On the axle of a hand-turned waffle iron sits a plate that ends the turn at 0° and 180° and gives a sprung ball something to click into. Design that plate.

- Axle: 28 mm across with two flats 24 mm apart, horizontal when the iron is level.
- Axial space between bearing and circlip: 2.9 mm, of which 0.3 to 0.5 mm must stay as end play.
- Stops: two fixed ribs, one each side, with undersides 4 mm above the axis, from 27 to 30 mm out. The plate swings through the bottom.
- Room: 24.5 mm radius above the axis, 34 mm below.
- Ball: 6 mm, hardened, straight below the axis at 18.5 mm radius, pressed on with 31 N.
- Hold at least 0.35 N·m at each end, without counting on friction.
- Abuse: 5 N·m against either stop.
- Greased and warm. 8,000 a year, for years of daily turning.

A hard ball rolling on the same track every day calls for a hard surface, so I stamp the plate from 16MnCr5 and case-harden it. At 2.5 mm thick it leaves 0.4 mm of end play.

The disc has a 23.5 mm radius and passes under the roof. One lug reaches 32 mm out and only ever swings through the lower half. It is 8 mm wide, so its upper edge is 4 mm above the axis when it meets a rib. At 5 N·m the rib pushes with 5 / 0.0285 = 175 N. The lug's root sees 175 × 5.3 / 26.7 = 35 MPa.

Two 3.5 mm holes lie a quarter turn from the lug. The ball sits in them at a 35.7° contact angle, which holds 31 × tan 35.7° × 0.0185 = 0.41 N·m. They lie over the bore's flats, which leaves 4.7 mm of metal on the inside.

The bore has 0.15 mm of play across the flats.

The part in FreeCAD (millimetres):

```python
"""Index plate."""

import FreeCAD as App
import Part
from FreeCAD import Vector

AXLE_D = 28
AXLE_FLATS = 24
INDEX_T = 2.5
INDEX_R = 23.5
LUG = (32, 8)
DETENT_R = 18.5
DETENT_HOLE = 3.5


def vertical_edges(shape):
    return [e for e in shape.Edges if abs(e.tangentAt(e.FirstParameter).z) > 0.99]


lug = Part.makeBox(LUG[0], LUG[1], INDEX_T, Vector(0, -LUG[1] / 2, 0))
lug = lug.makeFillet(
    1, [e for e in vertical_edges(lug) if e.CenterOfMass.x > LUG[0] - 0.01]
)

flats = AXLE_FLATS + 0.15
axle = Part.makeCylinder(AXLE_D / 2 + 0.1, INDEX_T).common(
    Part.makeBox(AXLE_D + 2, flats, INDEX_T, Vector(-(AXLE_D + 2) / 2, -flats / 2, 0))
)

detents = [
    Part.makeCylinder(DETENT_HOLE / 2, INDEX_T, Vector(0, y, 0))
    for y in (DETENT_R, -DETENT_R)
]

plate = Part.makeCylinder(INDEX_R, INDEX_T).fuse(lug).removeSplitter()
corners = [
    e
    for e in vertical_edges(plate)
    if INDEX_R - 1 < e.CenterOfMass.x < INDEX_R and abs(e.CenterOfMass.y) < LUG[1]
]
plate = plate.makeFillet(1, corners)
plate = plate.cut([axle] + detents)

result = plate
Part.show(result)
```
